A 50 g solar vehicle is steered by setting its front wheel by hand. This part carries that wheel. Datum: the steering axis where it meets the flat underside of the body; the body stands 15.6 degrees nose up.

- The wheel's centre is 29.1 ahead and 17.6 below. The wheel is 33.5 in diameter with a 4 mm rim; its hub reaches 3 mm to the left.
- Its 2 mm axle is 33 long and turns in this part. A 3.2 mm collar on each end sets the side play.
- An M2 screw and a 7 mm washer clamp the part against the body's underside with 60 N.
- The body's underside ends 5.5 ahead.
- Steering must stop at 30 degrees each way, against a straight edge lying across the body 6 behind the axis and reaching 10 to each side.
- The wheel carries 0.15 N.
- Used outdoors in the dry. 1,000 a year; moulds are not affordable.

Two cheeks joined by a web are what a U-channel gives, so I cut the fork from 24 x 16 PVC cable duct with 0.8 mm walls. The cheeks' outer faces are 24 apart, which leaves room for both collars on the 33 mm axle. The axle runs in 2.1 mm holes.

The web runs on rearward as a 22 mm tongue, bent down 25 degrees just ahead of the pivot. That drops the wheel to its height without a joint. A window 8.5 wide, open at the front, leaves 2.25 on each side of the rim.

The tongue's corners have a 1 mm radius, centred 10 either side of the pivot. At 30 degrees they reach 10 × sin 30 + 1 = 6 mm back and meet the stop edge. Behind them the tongue tapers to stay clear.

The fold is the weak section: 22 × 0.8² / 6 = 2.35 mm³. At 45 MPa and a 29 mm lever it yields near 3.6 N at the wheel. That is ample for 0.15 N, but not for a hand leaning on it. The fork is milled and drilled flat, then bent warm.

The part in CadQuery (millimetres):

```python
"""Fork. Origin on top of the web, at the end of the fold: 4.7 ahead of the brief's datum and 0.15 below it. x runs forward along the web, 25 degrees down from the body's underside. Before it is bent, the tongue lies in line with the web."""

import math
import cadquery as cq


def sin(degrees):
    return math.sin(math.radians(degrees))


def cos(degrees):
    return math.cos(math.radians(degrees))


def tan(degrees):
    return math.tan(math.radians(degrees))


DUCT_W, DUCT_H, WALL = 24, 16, 0.8
CORNER_R = 0.8
CHANNEL_DEPTH = DUCT_H - WALL
SHOULDER, STEP_IN, STEP_DOWN = 11.5, 1, 0.8
LIP_Y = DUCT_W / 2 - STEP_IN - WALL
BARB = 0.5
CATCH_SLOPE = 25  # the ledges inside the duct, made to hold its snap-on cover, are so far off square; the fork has no cover
SHAFT_HOLE, SCREW_HOLE = 2.1, 2.2
CUT_R = 0.8  # the cutter leaves the inside corners of the window round
PIVOT_X = 66
FOLD_X, FORK_FOLD, FOLD_R = 70, 25, WALL
FORK_L, FORK_SHOULDER, FORK_SLANT = 35, 0.5, 15
FRONT_AXLE_X, FRONT_AXLE_Z = 29.5, -5.5
FORK_WINDOW_W, FORK_WINDOW_X = 8.5, 6
PRONG_TAPER_L, PRONG_TAPER_W = 6, 3.5
CHEEK_KNEE_X, CHEEK_HEEL_X = 5, 12
TONGUE_W, TONGUE_TAIL, TONGUE_SWEEP, TONGUE_CORNER_R = 22, 4, 20, 1
TONGUE_CORNER_X = -TONGUE_CORNER_R * tan((90 - TONGUE_SWEEP) / 2)


def both_sides(half):
    """The corners of a symmetric section from those of its left half."""
    return half + [(-y, z) for y, z in reversed(half)]


def left_and_right(half):
    """The same for an outline that is symmetric about x."""
    return half + [(x, -y) for x, y in reversed(half)]


def on_fold(radius, angle):
    """A point (x, z) of the fold, seen from the side, in the tongue's frame."""
    return (FOLD_X - PIVOT_X + radius * sin(angle), -FOLD_R - WALL + radius * cos(angle))


CATCH_Z = DUCT_H - SHOULDER - STEP_DOWN + WALL / 2  # the ledge that the cover's barbs hold on to
CATCH_TIP_Z = CATCH_Z + BARB * tan(CATCH_SLOPE)
CHANNEL_SECTION = both_sides([
    (DUCT_W / 2, 0), (DUCT_W / 2, -SHOULDER), (LIP_Y + WALL, -SHOULDER - STEP_DOWN), (LIP_Y + WALL, -CHANNEL_DEPTH),
    (LIP_Y, -CHANNEL_DEPTH), (LIP_Y, CATCH_Z - DUCT_H), (LIP_Y + BARB, CATCH_TIP_Z - DUCT_H),
    (DUCT_W / 2 - WALL, CATCH_Z - DUCT_H + STEP_DOWN), (DUCT_W / 2 - WALL, -WALL),
])
CHEEK_REAR = [(FORK_SHOULDER, 0), (CHEEK_KNEE_X, -SHOULDER), (CHEEK_HEEL_X, -CHANNEL_DEPTH)]
CHEEK_FRONT = [(FORK_L, 0), (FORK_L - CHANNEL_DEPTH * tan(FORK_SLANT), -CHANNEL_DEPTH)]
PRONG_EDGE = [(FORK_L, FORK_WINDOW_W / 2 + PRONG_TAPER_W), (FORK_L - PRONG_TAPER_L, FORK_WINDOW_W / 2), (FORK_WINDOW_X, FORK_WINDOW_W / 2)]
TONGUE_EDGE = [
    (-TONGUE_TAIL, TONGUE_W / 2 - (TONGUE_TAIL + TONGUE_CORNER_X) / tan(TONGUE_SWEEP)),
    (TONGUE_CORNER_X, TONGUE_W / 2), (FOLD_X - PIVOT_X, TONGUE_W / 2),
]

fold = (
    cq.Workplane("XZ")
    .moveTo(*on_fold(FOLD_R, 0))
    .threePointArc(on_fold(FOLD_R, FORK_FOLD / 2), on_fold(FOLD_R, FORK_FOLD))
    .lineTo(*on_fold(FOLD_R + WALL, FORK_FOLD))
    .threePointArc(on_fold(FOLD_R + WALL, FORK_FOLD / 2), on_fold(FOLD_R + WALL, 0))
    .close()
    .extrude(TONGUE_W / 2, both=True)
)
tongue = (
    cq.Workplane("XY")
    .polyline(left_and_right(TONGUE_EDGE)).close()
    .extrude(-WALL)
    .edges("|Z").edges(">>X[1]").fillet(TONGUE_CORNER_R)
    .cut(cq.Workplane("XY").circle(SCREW_HOLE / 2).extrude(-WALL))
    .union(fold)
    .translate((PIVOT_X - FOLD_X, 0, FOLD_R + WALL))
    .rotate((0, 0, 0), (0, 1, 0), -FORK_FOLD)
    .translate((0, 0, -FOLD_R - WALL))
)

cheeks = (
    cq.Workplane("XZ")
    .polyline(CHEEK_REAR + CHEEK_FRONT[::-1]).close()
    .moveTo(FRONT_AXLE_X, FRONT_AXLE_Z).circle(SHAFT_HOLE / 2)
    .extrude(DUCT_W, both=True)
)
window = (
    cq.Workplane("XY")
    .polyline(left_and_right(PRONG_EDGE)).close()
    .extrude(-WALL)
    .edges("|Z and <X").fillet(CUT_R)
)
neck = (
    cq.Workplane("XY", origin=(0, 0, -WALL))
    .box(2 * FORK_SHOULDER, TONGUE_W, WALL, centered=(False, True, False))
)
fork = (
    cq.Workplane("YZ")
    .polyline(CHANNEL_SECTION).close()
    .extrude(FORK_L)
    .edges("|X and >Z").fillet(CORNER_R)
    .intersect(cheeks)
    .cut(window)
    .union(neck)
    .union(tongue)
)

result = fork
```
